- In a boring mill's feed drive, four clutch shafts each turn a long shaft in line with them. This part joins the two ends.
- Datum: the middle of the joint. Each shaft ends 0.5 mm from it. The clutch shaft is 30.015 mm in diameter, the long one 29.97 mm.
- Both have a key 8 x 7 x 25, with its middle 22.5 mm from the datum and its top 18 mm from the axis.
- The long shaft is held at its far end, up to 3.0 m away. It may warm by 20 K and must be free to grow.
- Room: a shoulder 47 mm away on the long shaft's side, and screw heads 68 mm away on the other. The clutch box goes on with this part in place, through openings that reach 48 mm from the axis.
- Some of the long shafts are pushed in later, guided through a hand hole.
- Torque: 98 N m either way, where an overload clutch slips, at up to 339 rpm.
- Yearly need: 80.

The joint must carry 98 N m, yet let one shaft slide.

- **Body:** a plain C45 sleeve, 50 mm in diameter and 90 mm long, turned and broached. It stops 2 mm short of the long shaft's shoulder.
- **Bore:** 30 mm right through. It is a drive fit on the 30.015 mm clutch shaft and slides on the 29.97 mm one. A 3 m shaft grows 3,000 x 0.0000115 x 20 = 0.7 mm, less than the 1 mm between the shaft ends.
- **Keyway:** one broached pass, 8.02 mm wide, serves both keys and keeps them in line. At 98 N m a key carries 98,000 / 15 = 6.5 kN. On 17 mm of straight flank, 3 mm high, that is 128 N/mm², which C45 bears.
- **Set screw:** one M6 thread on the clutch shaft's half, a quarter turn from the keyway. It keeps the sleeve from creeping; a second one would stop the other shaft from sliding.
- **Mouths:** 0.5 mm chamfers help a shaft in when it is guided by hand.

The model, in CadQuery:

```python
"""Muff coupling."""

import cadquery as cq

TIGHT = 0.015  # a shaft's excess over a pressed hub or bearing: m5
JOURNAL = 30 + TIGHT  # every hub and small bearing of the feed train
KEY_W, KEY_TOP, KEY_ROOM = 8, 18, (0.02, 0.3)  # DIN 6885 in a 30 shaft, and what a hub's keyway is wider and deeper
MUFF_L = 90

# A bore with a chamfer at each mouth.
muff = (
    cq.Workplane("XY")
    .cylinder(MUFF_L, 25)
    .edges("%CIRCLE")
    .chamfer(1)
    .faces(">Z")
    .workplane()
    .hole(30)
    .faces("<Z or >Z")
    .edges(cq.selectors.RadiusNthSelector(0))
    .chamfer(0.5)
)

keyway = cq.Workplane("XY").box(
    KEY_TOP + KEY_ROOM[1], KEY_W + KEY_ROOM[0], MUFF_L, centered=(False, True, True)
)

# An M6 x 8 set screw whose tip bears at a point, under a wall of that thickness.
d, wall = 6, 10
screw_hole = (
    cq.Workplane("XZ", origin=(0, JOURNAL / 2 + wall, MUFF_L / 4))
    .circle(d / 2)
    .extrude(wall + d / 2)
)

result = muff.cut(keyway).cut(screw_hole)
```
